When a robot picks up its cabinet, two pins on its deck enter two sockets in the cabinet's steel pan. One socket is round and locates the cabinet. The other, this part, only has to stop it from turning.

Requirements:
- Pins: 20 mm across and 10 mm high, 260 mm apart. The lower 5 mm are cylindrical; above that they taper to 8 mm across.
- The socket must accept errors in that pitch of 1.5 mm either way, but little play across it.
- It must gather a pin that arrives 8 mm off.
- The pan is 2.28 mm mild steel with a 32.3 mm hole. Its underside rests on the deck, so nothing may stand below it.
- Side force: up to 200 N across the pitch line.
- Damp air with peroxide. 100 a year.

Two tight round sockets would jam on any pitch error, so this bore is a slot: 20.5 mm wide, and 23.5 long along the line of the pins. That leaves 1.75 mm each way along the line and only 0.25 across it.

The body is turned from S235, which welds to the pan, and the slot is then milled. It is 40 mm across and 9.8 high. A 32 mm spigot centres it in the pan's hole and ends 0.2 mm above the underside, so the pan still lies flat on the deck. Nothing on the round body sets the slot's direction, and welded in crosswise it would take only 0.25 mm of pitch error. It must lie within 5 degrees of the line of the pins: at 1.5 mm of pitch error, 5 degrees use up 0.13 of the 0.25 mm across. So the pan is laid on a flat jig with two plugs 260 mm apart, a round one for the round socket and an oblong one for this slot, 20.4 mm wide and 23.4 long along the line of the plugs. The bush won't drop over its plug crosswise, and once on it can turn by 1.9 degrees at most, which use up 0.05 mm. Both sockets are tacked on the jig, then the pan is lifted off and they are welded all round.

The mouth opens by a 2 mm chamfer to 12.25 mm from the axis across the slot. With the pin's 4 mm tip radius that gathers 8.25 mm.

Only the pin's cylindrical part bears, along a line 2.8 mm high on the slot's flat side. 200 N there make a contact pressure of some 500 MPa, so the mild steel may bed in a little at first. Powder coat follows welding. It won't last where the pin bears, and bare S235 rusts in this air, so the slot needs a film of peroxide-proof PFPE grease, renewed at each service.

The model, in build123d:

```python
"""Slotted bush."""

from build123d import *

def grid(x, y, at=(0, 0)):
    """The places x and y to each side of a middle."""
    return [(at[0] + u, at[1] + v) for v in sorted({-y, y}) for u in sorted({-x, x})]


GAUGE = 2.28
DOCK_PIN_D = 20
BUSH_PILOT, BUSH_SLOT = 32, 3  # an oblong plug in the welding jig lays the slot along the line of the pins
CUT = Mode.SUBTRACT
MIDDLE = [(0, 0)]


def outline(points):
    """A face through corners (u, v) or (u, v, radius)."""
    with BuildSketch() as sketch:
        with BuildLine():
            Polyline(*[p[:2] for p in points], close=True)
        make_face()
        for p in points:
            if len(p) > 2:
                fillet(sketch.vertices().sort_by_distance((*p[:2], 0))[0], p[2])
    return sketch.face()


def prism(points, z0, z1, plane=Plane.XY, mode=Mode.ADD):
    extrude(plane.offset(z0) * outline(points), z1 - z0, dir=plane.z_dir, mode=mode)


def turned(points, at=MIDDLE, plane=Plane.XY, mode=Mode.ADD):
    """A profile of (radius, height) revolved about the plane's normal."""
    for u, v in at:
        place = plane.location * Pos(u, v)
        revolve(place * (Plane.XZ * outline(points)), Axis(place.position, plane.z_dir), mode=mode)


DOCK_BUSH_LINE = [(BUSH_PILOT / 2, 0.2), (BUSH_PILOT / 2, GAUGE), (20, GAUGE), (20, 9.5), (19.5, 10)]
DOCK_BUSH_BORE = [(DOCK_PIN_D / 2 + 2.25, 0.2), (DOCK_PIN_D / 2 + 0.25, 2.2), (DOCK_PIN_D / 2 + 0.25, 10)]

side = [(0, DOCK_BUSH_BORE[0][1]), *DOCK_BUSH_BORE, (0, DOCK_BUSH_BORE[-1][1])]
with BuildPart() as bush:
    turned([side[0], *DOCK_BUSH_LINE, side[-1]])
    turned(side, grid(0, BUSH_SLOT / 2), mode=CUT)
    prism(DOCK_BUSH_BORE + [(-r, z) for r, z in DOCK_BUSH_BORE[::-1]], -BUSH_SLOT / 2, BUSH_SLOT / 2, Plane.XZ, CUT)

result = bush.part
```
